- Housing over a robot vacuum's roller. It guides dirt into the suction spout and joins the two ends of a floating head.
- Datum: the roller's axis; x to the right from the robot's middle.
- Roller: 36 mm in diameter, x −67 to 78, 1,000 rpm.
- End plates at x −71 and 83.3, each with two ST2.2 screws, 24 mm ahead of and behind the axis.
- A rubber sleeve, 82.6 x 15.4 mm inside, stretches over the spout. It is centred on x 0, 3.7 to 19.1 mm above the axis; the spout ends 23.5 mm behind it.
- A guard closes the underside 10.5 mm below the axis. It hooks on at x −56.4 and 66: 8 mm wide hooks in front, 8.4 mm wide catches behind.
- A motor can lies above, 22.7 mm from the axis at its nearest.
- Grit, hair, 1.6 kPa.
- 150,000 a year.

One moulding should hold the end plates in line, seal the air and take the guard. I choose ABS, with a mould that has a slide at each end and one for the spout.

The section is a half round on two legs. The inner radius of 19.5 mm leaves 1.5 mm round the roller, and a 1.8 mm wall brings the outside to 21.3 mm, clear of the motor. The legs taper to 1.5 mm at the foot for draft.

The spout is 83 x 15.8 mm outside, slightly larger than the sleeve, which therefore grips. Its opening is 80 x 12.8 mm. Blocks at both ends, 7 mm long, take the screws in 1.8 mm holes.

For the guard, two front ledges stand 1.2 mm proud of the wall, and two rear eyes have 8.8 mm wide openings. All four are 1.8 mm thick and lie level with the axis, so the guard pushes straight up onto them.

The model, in build123d:

```python
"""Brush tunnel."""

from math import acos, atan2, cos, degrees, hypot, radians, sin
from build123d import *

DRAFT = 0.6
WALL = 1.8
PILOT = 1.8
ADD = Mode.ADD
CUT = Mode.SUBTRACT
TUNNEL_X0 = -71
TUNNEL_X1 = 83.3
TUNNEL_R = 19.5
TUNNEL_FOOT = -10.5
TUNNEL_SCREW = 24
SPOUT_X, SPOUT_END, SPOUT_Z0, SPOUT_Z1 = 41.5, -23.5, 3.5, 19.3
GUARD_TABS = (-56.4, 66)


def polar(r, angle, about=(0, 0)):
    return about[0] + r * cos(radians(angle)), about[1] + r * sin(radians(angle))


def both(*points):
    """Each point, followed by its twin with the first coordinate reversed: here, ahead of the axis and behind it."""
    return [(side * x, y) for x, y in points for side in (1, -1)]


def rect(x0, x1, y0, y1, r=0):
    with BuildSketch() as s:
        with Locations(((x0 + x1) / 2, (y0 + y1) / 2)):
            RectangleRounded(abs(x1 - x0), abs(y1 - y0), r) if r else Rectangle(abs(x1 - x0), abs(y1 - y0))
    return s.sketch


def discs(points, d):
    with BuildSketch() as s:
        with Locations(*points):
            Circle(d / 2)
    return s.sketch


def hull(*circles):
    """The outline of a belt round circles (x, y, r), which are given anticlockwise."""
    pairs = list(zip(circles, circles[1:] + circles[:1]))
    normals = [degrees(atan2(b[1] - a[1], b[0] - a[0]) - acos((a[2] - b[2]) / hypot(b[0] - a[0], b[1] - a[1]))) for a, b in pairs]
    with BuildSketch() as s:
        with BuildLine():
            for k, (a, b) in enumerate(pairs):
                start, end = normals[k - 1], normals[k]
                ThreePointArc(polar(a[2], start, a), polar(a[2], start + (end - start) % 360 / 2, a), polar(a[2], end, a))
                Line(polar(a[2], end, a), polar(b[2], end, b))
        make_face()
    return s.sketch


def slab(sketch, z0, z1, mode=ADD, on=Plane.XY):
    """A straight extrusion between two levels of a plane."""
    return extrude(on.offset(z0) * sketch, amount=abs(z1 - z0), dir=on.z_dir * (1 if z1 > z0 else -1), mode=mode)


def drafted(sketch, z0, z1, mode=ADD, on=Plane.XY, angle=DRAFT):
    """An extrusion that has the sketch's size at z0 and narrows toward z1 by the draft."""
    way, solids = on.z_dir * (1 if z1 > z0 else -1), []
    for face in sketch.faces():
        with BuildPart() as one:
            slab(face, z0, z1, on=on)
            draft([f for f in one.faces() if abs(f.normal_at().dot(way)) < 0.5], Plane(on.offset(z0).origin, z_dir=way), angle)
        solids += one.solids()
    return add(solids, mode=mode)


ACROSS = Plane.YZ  # sketches in (y, z), levels in x
ALONG = Plane.XZ  # sketches in (x, z), levels in -y


def arch(r, lean=0):
    """A half round on two legs that reach down to the guard."""
    with BuildSketch() as s:
        with BuildLine():
            ThreePointArc((r, 0), (0, r), (-r, 0))
            Polyline((-r, 0), (-r - lean, TUNNEL_FOOT), (r + lean, TUNNEL_FOOT), (r, 0))
        make_face()
    return s.sketch


def spout_section(by=0):
    return rect(-SPOUT_X - by, SPOUT_X + by, SPOUT_Z0 - by, SPOUT_Z1 + by, 3 + by)


TUNNEL_SCREWS = both((TUNNEL_SCREW, 0))
GUARD_Y = TUNNEL_R + 4.8

with BuildPart() as p:
    slab(arch(TUNNEL_R + WALL, -0.15), TUNNEL_X0, TUNNEL_X1, on=ACROSS)
    drafted(spout_section(0.2), 4, -SPOUT_END, on=ALONG)
    for end, way in ((TUNNEL_X0, 1), (TUNNEL_X1, -1)):
        slab(hull((-TUNNEL_SCREW, 0, 2.5), (TUNNEL_SCREW, 0, 2.5)), end, end + way * 7, on=ACROSS)
        slab(discs(TUNNEL_SCREWS, PILOT), end, end + way * 5.5, CUT, ACROSS)
    for x in GUARD_TABS:
        # a ledge for the guard's front hook, and an eye for its rear catch
        slab(rect(x - 5, x + 5, 0, TUNNEL_R + 3), 0, WALL)
        slab(rect(x - 6.4, x + 6.4, -GUARD_Y - 2, 0) - rect(x - 4.4, x + 4.4, -GUARD_Y - 0.15, -TUNNEL_R - WALL), 0, WALL)
    slab(arch(TUNNEL_R, 0.15), TUNNEL_X0, TUNNEL_X1, CUT, ACROSS)
    drafted(spout_section(-1.5), -SPOUT_END, 4, CUT, ALONG)

result = p.part
```
